Last turning part of a robot's wrist: driven by a bevel pinion, it carries the torch. Distances are along its axis from the wrist centre, where the pinion's axis crosses at 90°.

- Pinion: 25 teeth, module 3, 20°, 10 mm face. This part turns 25/24 as fast.
- Two angular contact bearings, 80 × 100 × 10, at 68 to 88 mm, fitted from the gear's end.
- A lip seal, 90 mm shaft size, at 97 to 103 mm.
- Tool face at 115 mm: 90 h7 spigot, eight M6 on 76 mm, one 4 H7 pin hole on the same circle, midway between two threads.
- A 28 mm cable passes through the middle in a plastic bush pressed into 59 mm. A seal, 48 × 58 × 4, sits at 46 to 50 mm and runs on a fixed 48 mm tube.

Peak loads: 21 N·m twist, 57 N·m bending. 300 a year.

Gear, bearing seats and tool spigot must run true to each other, so I make them one piece, turned in one chucking from 42CrMo4. That steel takes induction hardening on the 24 teeth and on the spigot where the outer seal runs. Seats and spigot are then ground in one setting, with the teeth clocked true first, so that all three stay true to each other and the seal's lip meets no turning marks, and the teeth are lapped with their pinion.

The gear is 76 mm over its tips, so the 80 mm bearings slide over it. They rest against an 86 mm shoulder at 88 mm, and a circlip groove at 65 to 68 mm holds them. The spigot is 89.98 mm from 90 mm outward and serves the outer seal too.

The bore is stepped: 59 mm for the bush, 58 for the seal, 49 through the gear. Behind the bearings this leaves a neck of 64 mm with 2.5 mm of wall. At 21 N·m its shear is only 1.5 MPa, but a screwed-on gear would find no metal there for its threads. The M6 threads are 8.5 mm deep.

The part in CadQuery (millimetres):

```python
"""Flange shaft."""

import math
import cadquery as cq


def polar(radius, angle):
    return radius * math.cos(math.radians(angle)), radius * math.sin(math.radians(angle))


PITCH = 1  # M6
RUN_OUT = 2.5  # pitches of drilled hole under a blind thread
SLIP = 0.04  # comes off a spigot
TIGHT = 0.02  # interference of a bearing's ring
FLANGE_X = 115
FLANGE_BEARING, FLANGE_BEARING_X = (80, 100, 10), 68
BEVEL_MODULE, BEVEL_PINION_TEETH, BEVEL_GEAR_TEETH, BEVEL_FACE = 3, 25, 24, 10
BEVEL_BACKLASH = 0.02  # in the mesh of the lapped pair: 2 minutes of arc, 0.03 at the contact tip
LINER_SEAL = (48, 58, 4)
LINER_SEAL_X = 46
BUSH_SEAT = 59
FLANGE_PILOT, FLANGE_PIN_ANGLE = 90 - SLIP / 2, 67.5
BUSH_X = LINER_SEAL_X + LINER_SEAL[2]
FLANGE_SHAFT = [(64, 42), (64, 60), (80 + TIGHT, 60, 1), (80 + TIGHT, 88), (86, 88), (86, 90), (FLANGE_PILOT, 90), (FLANGE_PILOT, FLANGE_X, 1), (BUSH_SEAT, FLANGE_X, 0.5),
                (BUSH_SEAT, BUSH_X + 2), (LINER_SEAL[1], BUSH_X + 0.5), (LINER_SEAL[1], LINER_SEAL_X), (LINER_SEAL[0] + 1, LINER_SEAL_X)]
RING_GROOVE = (76.5, 65.35, FLANGE_BEARING_X)
FLANGE_CIRCLE = 76
FLANGE_TAPS = (6, 8.5)  # diameter, depth
FLANGE_PIN = (4, 6)


def broken(profile):
    """A turned outline with its chamfers drawn out, as (radius, z)."""
    points, result = [cq.Vector(c[0] / 2, c[1]) for c in profile], []
    for k, (corner, p) in enumerate(zip(profile, points)):
        near = (points[k - 1], points[(k + 1) % len(points)])
        result += [p + (q - p).normalized() * corner[2] for q in near] if len(corner) > 2 else [p]
    return [(p.x, p.y) for p in result]


def turned(profile):
    """Revolves a turned outline about the Z axis."""
    return cq.Workplane("XZ").polyline(broken(profile)).close().revolve(360, (0, 0), (0, 1))


def band(bore, outside, start, end):
    return [(bore, start), (outside, start), (outside, end), (bore, end)]


def tooth_gap(plane, module, teeth, half_angle):
    """The outline of one gap of a gear, on +x, from half its angle at each radius."""
    radii = [module * (teeth / 2 + k) for k in (-1.25, -1, -0.8, -0.6, -0.3, 0, 0.4, 0.8, 1.2)]
    upper = [polar(r, half_angle(r)) for r in radii]
    lower = [(x, -y) for x, y in upper]
    return cq.Workplane(plane).spline(lower).lineTo(*upper[-1]).spline(upper[::-1]).close().val()


def bevel_cone(teeth, mate):
    """A bevel gear with its apex at the origin: the plane of its heel, its virtual tooth count, and the toe's scale."""
    cone, length = math.atan2(teeth, mate), BEVEL_MODULE * math.hypot(teeth, mate) / 2
    heel = cq.Plane(
        origin=(0, 0, length / math.cos(cone)),
        xDir=(math.cos(cone), 0, -math.sin(cone)),
        normal=(math.sin(cone), 0, math.cos(cone)),
    )
    return heel, teeth / math.cos(cone), 1 - BEVEL_FACE / length


def bevel_flank(teeth, mate, radius):
    """Half the angle of the gap between two 20 degree spherical involute teeth, at a radius in the plane of the heel."""
    heel, cone = bevel_cone(teeth, mate)[0], math.atan2(teeth, mate)
    base = math.asin(math.sin(cone) * math.cos(math.radians(20)))

    def involute(slope):
        slope = max(slope, base)
        return math.acos(min(1, math.cos(slope) / math.cos(base))) / math.sin(base) - math.acos(min(1, math.tan(base) / math.tan(slope)))

    angle = 0
    for _ in range(4):
        p = heel.toWorldCoords(polar(radius, angle))
        slope = math.atan2(math.hypot(p.x, p.y), p.z)
        wanted = (math.pi + BEVEL_BACKLASH / BEVEL_MODULE) / 2 / teeth + involute(slope) - involute(cone)
        angle += math.degrees(wanted - math.atan2(p.y, p.x)) * math.cos(cone)
    return angle


def bevel_rim(teeth, mate):
    """The turned outline of the teeth: toe root, toe tip, heel tip, heel root."""
    heel, virtual, toe = bevel_cone(teeth, mate)
    root, tip = (heel.toWorldCoords((BEVEL_MODULE * (virtual / 2 + k), 0)) for k in (-1.5, 1))
    return [(round(2 * p.x, 2), round(p.z, 2)) for p in (root * toe, tip * toe, tip, root)]


def bevel_gaps(teeth, mate, start=0):
    """All the gaps between the teeth, tapering to the apex."""
    heel, virtual, toe = bevel_cone(teeth, mate)
    outline = tooth_gap(heel, BEVEL_MODULE, virtual, lambda r: bevel_flank(teeth, mate, r))
    ends = [outline.transformGeometry(cq.Matrix([[f, 0, 0, 0], [0, f, 0, 0], [0, 0, f, 0]])) for f in (toe - 0.03, 1.03)]
    gap = cq.Solid.makeLoft(ends, True)
    return cq.Compound.makeCompound(
        [gap.rotate(cq.Vector(0, 0, 0), cq.Vector(0, 0, 1), start + 360 * k / teeth) for k in range(teeth)]
    )


GEAR_RIM = bevel_rim(BEVEL_GEAR_TEETH, BEVEL_PINION_TEETH)
FLANGE_BLANK = [(FLANGE_SHAFT[-1][0], GEAR_RIM[0][1]), *GEAR_RIM, *FLANGE_SHAFT]

shaft = turned(FLANGE_BLANK).cut(turned(band(RING_GROOVE[0], FLANGE_BEARING[1], *RING_GROOVE[1:])))

# tapped holes, each with its tap drill below the thread
d, depth = FLANGE_TAPS
shaft = (
    shaft.faces(">Z").workplane(origin=(0, 0, FLANGE_X))
    .polarArray(FLANGE_CIRCLE / 2, 0, 360, 8)
    .cboreHole(d - PITCH, d, depth, depth + RUN_OUT * PITCH)
)

# reamed pin hole, with the stock drill that goes before the reamer
d, depth = FLANGE_PIN
shaft = (
    shaft.faces(">Z").workplane(origin=(0, 0, FLANGE_X))
    .pushPoints([polar(FLANGE_CIRCLE / 2, FLANGE_PIN_ANGLE)])
    .cboreHole(d - 0.2, d, depth, depth + 1)
)

result = shaft.cut(bevel_gaps(BEVEL_GEAR_TEETH, BEVEL_PINION_TEETH, 180 / BEVEL_GEAR_TEETH))
```
